Each large joint of a robot arm that works beside people has an open end, where a technician reaches its electronics. Design the cover.

- The housing is a Ø116 barrel cut off at 23°, high on the side of its port. Heights count along the barrel's axis from where that cut crosses it.
- A foam gasket, 3 mm wide and 3 mm thick, lies on the cut flush with the barrel's outside. It must be pressed to 2 mm and kept from sliding out.
- Four hexagon posts, 5.5 mm across flats and tapped M3, stand 48 mm from the axis. Those 45° either side of the port end at 26.6 mm, those at 135° at 16.6 mm.
- Wire loops rise to 32 mm within 20 mm of the axis.
- Sealing to IP54, with no sharp edges toward people.
- 12,000 a year.

At 12,000 a year a moulded cover pays for its tool. PP is light and tough, and a 2.2 mm wall suits moulding.

The posts set the cap's height, not the foam. The rim stops 0.8 mm above the housing, and a rebate 1.2 mm deep makes up the gasket's 2 mm. The lip outside the rebate, about 1 mm thick, keeps the foam from being pushed out.

Each screw sits in a notch 7 mm wide, open to the side, with a 2.2 mm floor on its post. The notch walls lean 3° so that the tool draws. Under each floor a shallow Ø6.6 recess slips over the post, which measures 6.35 mm across corners, and so centres the cap before the screws go in.

The top lies 38 mm up on the axis, which leaves nearly 4 mm over the wire loops there and about 0.7 mm at their edge on the low side. It is slightly domed and leans 8°, and a 15 mm radius rounds its edge for anyone who bumps into it. The outer edge of the lip stands 1.4 mm proud of the barrel, and on the low side the slanted cut would leave it as sharp as 66°, so it has a 0.5 mm radius. The edges of the notches would be sharp too. They get the same radius from the tool, whose corners there are eroded with an electrode rounded to 0.5 mm. A note on the drawing sets this, as the program draws the notches' edges plain.

CAD program (FreeCAD, mm):

```python
"""Large cap. z = 0 is where the joint's axes cross; the brief's heights count from z = 36."""

import math
import FreeCAD as App
import Part
from FreeCAD import Vector

CLEARANCE = {3: 3.4, 4: 4.5, 6: 6.6}
BOARD_POST = 14
PLATE_POST = 10
BOARD_THICK = 1.6
PLATE_THICK = 1.5
BOARD_TOP = BOARD_POST + BOARD_THICK
PLATE_AT = BOARD_TOP + PLATE_POST
PLATE_TOP = PLATE_AT + PLATE_THICK
RIM_SLANT, CAP_WALL, CAP_LIP, WELL_D = 23, 2.2, 1.4, 7
GASKET_FITTED = 2
CAP_GAP = 0.8
LIP_ROUND = 0.5  # on the lip's outer edge, which people can touch
NOTCH_TAPER = 3

r = 58
out = 67  # from the crossing of the axes to the output seam
rim = 36  # height of the cap's slanted seat on the axis
top = 74  # of the cap
lean = 8
crown = 2
edge = 15
posts = (45, 135, 225, 315)  # directions of the cap screws
post_r = 48
cap_posts = (16, 6, 6, 16)  # their posts' lengths
gear_face = 15  # from the seam
spline_length = 12
race_length = 18.7
hat_thick = 3.3
plate_thick = 2
stack = 16
winding = 5.5
stack_above_seat = 7
bulkhead = 4.5

spline_at = gear_face - out
race_at = spline_at + spline_length
hat_at = race_at + race_length
plate_at = hat_at + hat_thick
stack_at = plate_at + plate_thick + stack_above_seat
stack_top = stack_at + stack
ceiling = stack_top + winding + 1
bearing_top = ceiling + bulkhead
deck = bearing_top + 1.5
cap_seats = [deck + PLATE_TOP + length for length in cap_posts]


def polar(r, angle):
    return r * math.cos(math.radians(angle)), r * math.sin(math.radians(angle))


def slanted(z, angle):
    """A plane through z on the axis that rises toward +x."""
    return App.Placement(Vector(0, 0, z), App.Rotation(Vector(0, 1, 0), -angle))


def oval(r, z, angle):
    """A circle of radius r, projected along z on to a slanted plane."""
    outline = Part.Ellipse(Vector(0, 0, 0), r / math.cos(math.radians(angle)), r).toShape()
    outline.Placement = slanted(z, angle)
    return Part.Wire([outline])


def slot(width, z):
    """A slot outline along x that starts at the post."""
    a, b, h = post_r, post_r + 10, width / 2
    return Part.Wire([
        Part.LineSegment(Vector(a, -h, z), Vector(b, -h, z)).toShape(),
        Part.Arc(Vector(b, -h, z), Vector(b + h, 0, z), Vector(b, h, z)).toShape(),
        Part.LineSegment(Vector(b, h, z), Vector(a, h, z)).toShape(),
        Part.Arc(Vector(a, h, z), Vector(a - h, 0, z), Vector(a, -h, z)).toShape(),
    ])


def notch(width, z, height, angle):
    """A slot that widens upward, turned to a post's direction."""
    wide = width + 2 * height * math.tan(math.radians(NOTCH_TAPER))
    body = Part.makeLoft([slot(width, z), slot(wide, z + height)], True, True)
    return body.rotated(Vector(0, 0, 0), Vector(0, 0, 1), angle)


cap_rim = rim + CAP_GAP / math.cos(math.radians(RIM_SLANT))


def cap_body(rows, inset):
    """Lofts (radius, height above the rim) rows up to the domed top, which lies inset under the cap's own."""
    top_r, dome = 0.93 * r - inset, r ** 2 / (2 * crown)
    sections = [oval(row_r, cap_rim + z, RIM_SLANT) for row_r, z in rows]
    sections.append(oval(top_r, top + 1, lean))
    body = Part.makeLoft(sections, True, True)
    ball = Part.makeSphere(dome, Vector(0, 0, -dome))
    ball.Placement = slanted(top - inset, lean)
    body = body.common(ball)
    crown_face = [f for f in body.Faces if isinstance(f.Surface, Part.Sphere)][0]
    # the outline only, not the sphere's seam, which lies in the plane y = 0
    outline = [e for e in crown_face.Edges if e.BoundBox.YLength > 1]
    return body.makeFillet(edge - inset, outline)


def cap_outside():
    outside = cap_body([(r + CAP_LIP, 0), (r + CAP_LIP - 0.05, 2.2), (r - 0.1, 3.8)], 0)
    underside = min(outside.Faces, key=lambda f: f.CenterOfMass.z)
    outside = outside.makeFillet(LIP_ROUND, underside.Edges)
    for angle, seat in zip(posts, cap_seats):  # a notch for each screw; the tool rounds its outer edges to 0.5
        outside = outside.cut(notch(WELL_D, seat + CAP_WALL, 20, angle))
    return outside


def cap_inside():
    inside = cap_body([(r - CAP_WALL + 0.4, -1), (r - CAP_WALL - 0.1, 3.8)], CAP_WALL)
    rebate = (GASKET_FITTED - CAP_GAP) / math.cos(math.radians(RIM_SLANT))  # keeps the gasket in
    inside = inside.fuse(Part.makeLoft([
        oval(r + 0.5, cap_rim - 1, RIM_SLANT),
        oval(r + 0.35, cap_rim + rebate, RIM_SLANT),
    ], True, True))
    for angle, seat in zip(posts, cap_seats):  # the walls and floors of the notches
        inside = inside.cut(notch(WELL_D + 2.8, seat - 1, 25, angle))
    for angle, seat in zip(posts, cap_seats):
        x, y = polar(post_r, angle)
        # slips over the post and locates the cap
        inside = inside.fuse(Part.makeCone(3.7, 3.3, 1.5, Vector(x, y, seat - 1.5)))
        inside = inside.fuse(Part.makeCone(CLEARANCE[3] / 2 + 0.05, CLEARANCE[3] / 2, CAP_WALL, Vector(x, y, seat)))
    return inside


result = cap_outside().cut(cap_inside())
Part.show(result)
```
